Design the large gear of a robot's slewing drive, 400 a year: a pinion of module 2 with 24 teeth, 96 mm off the axis, drives it, and it turns a reducer's hollow input at up to 1,400 rpm with 48 N m at peak, in grease. Heights count from the gear's lower face: the pinion's teeth reach from −1 to 17 mm, the input's 118 mm face lies at 2 mm with six M6 threads on a 102 mm circle, and a 60 × 78 × 10 mm ball bearing sits at 21 to 31 mm, its outer ring free to float in the housing. A fixed 45 mm tube passes through the middle, an oil seal starts at 32 mm, and play in the mesh shows at the welding torch.

A 96 mm centre distance at module 2 calls for 96 teeth in all, so this gear has 72. The tooth force is only 48/0.072 = 670 N, and a 16 mm face, inside the pinion's width, carries it easily.

Accuracy matters more than strength. The gear is turned from tempered 42CrMo4, hobbed and then nitrided, which hardens the flanks without a quench to distort them. The 60 mm journal and the 118 mm pilot are ground last, true to the teeth.

The pilot is a recess 2 mm deep that centres the gear on the input. The six screws lie outside the 78 mm bearing, so the bearing can be pressed on first and the screws still reached. Their heads sink 6.5 mm, below the gear's face. A 48 mm bore clears the tube by 1.5 mm all round and leaves a 6 mm wall under the bearing.

CAD program (CadQuery, mm):

```python
"""Centre gear."""

import math
import cadquery as cq

BACKLASH = 0.05
CLEAR = {3: 3.4, 4: 4.5, 5: 5.5, 6: 6.6, 8: 9, 10: 11, 12: 13.5, 16: 18}


def polar(r, angle):
    return (r * math.cos(math.radians(angle)), r * math.sin(math.radians(angle)))


def involute(module, teeth, backlash):
    """One flank of a 20 degree tooth, as (radius, degrees from its middle) from root to tip."""
    pitch, rad = module * teeth / 2, math.radians(20)
    base, roll = pitch * math.cos(rad), lambda a: math.tan(a) - a
    half = lambda r: math.degrees((math.pi * module / 2 - backlash) / 2 / pitch + roll(rad) - roll(math.acos(min(base / r, 1))))
    root, low = pitch - 1.25 * module, max(base, pitch - 1.05 * module)
    return [(root, half(root)), *((r, half(r)) for r in (low, (low + pitch + module) / 2, pitch + module))]


def toothed(module, teeth, start, end, backlash):
    """A prism with the gear's teeth, open past their tips; one tooth is on +x."""
    flank = involute(module, teeth, backlash)
    over = flank[-1][0] + module
    wire = cq.Workplane("XY", origin=(0, 0, start))
    for k in range(teeth):
        middle = 360 * k / teeth
        right = [polar(r, middle - a) for r, a in flank]
        left = [polar(r, middle + a) for r, a in flank]
        wire = wire.lineTo(*right[0]) if k else wire.moveTo(*right[0])
        wire = (
            wire.lineTo(*right[1])
            .threePointArc(right[2], right[3])
            .lineTo(*polar(over, middle))
            .lineTo(*left[3])
            .threePointArc(left[2], left[1])
            .lineTo(*left[0])
        )
    return wire.close().extrude(end - start)


TUBE_D = 45
J1_MODULE = 2
J1_GEAR_TEETH = 72
J1_BEARING_Z, J1_SEAL_Z, BEARING_6812 = 172, 182, (60, 78, 10)
J1_GEAR_Z, J1_GEAR_FACE, J1_INPUT_D, J1_INPUT_CIRCLE = 151, 16, 118, 102  # the driver passes the bearing on the gear's hub

EDGE = 0.5
tip_r = J1_MODULE * (J1_GEAR_TEETH + 2) / 2
shoulder_r, shoulder_z = 65 / 2, J1_BEARING_Z - J1_GEAR_Z
hub_r, top_z = BEARING_6812[0] / 2, J1_SEAL_Z - J1_GEAR_Z
bore_r = (TUBE_D + 3) / 2
input_r, input_z = J1_INPUT_D / 2, 2

# (radius, z) once round the section
profile = [
    (input_r + EDGE, 0),
    (tip_r - EDGE, 0),
    (tip_r, EDGE),
    (tip_r, J1_GEAR_FACE - EDGE),
    (tip_r - EDGE, J1_GEAR_FACE),
    (shoulder_r, J1_GEAR_FACE),
    (shoulder_r, shoulder_z - EDGE),
    (shoulder_r - EDGE, shoulder_z),
    (hub_r, shoulder_z),
    (hub_r, top_z - EDGE),
    (hub_r - EDGE, top_z),
    (bore_r + EDGE, top_z),
    (bore_r, top_z - EDGE),
    (bore_r, input_z + EDGE),
    (bore_r + EDGE, input_z),
    (input_r, input_z),
    (input_r, EDGE),
]

gear = (
    cq.Workplane("XZ")
    .polyline(profile)
    .close()
    .revolve(360, (0, 0, 0), (0, 1, 0))
    .intersect(toothed(J1_MODULE, J1_GEAR_TEETH, -1, top_z + 1, BACKLASH))
)

# input screws
gear = (
    gear.copyWorkplane(cq.Workplane("XY", origin=(0, 0, J1_GEAR_FACE)))
    .polarArray(J1_INPUT_CIRCLE / 2, 0, 360, 6)
    .cboreHole(CLEAR[6], 11, 6.5)
)

result = gear
```
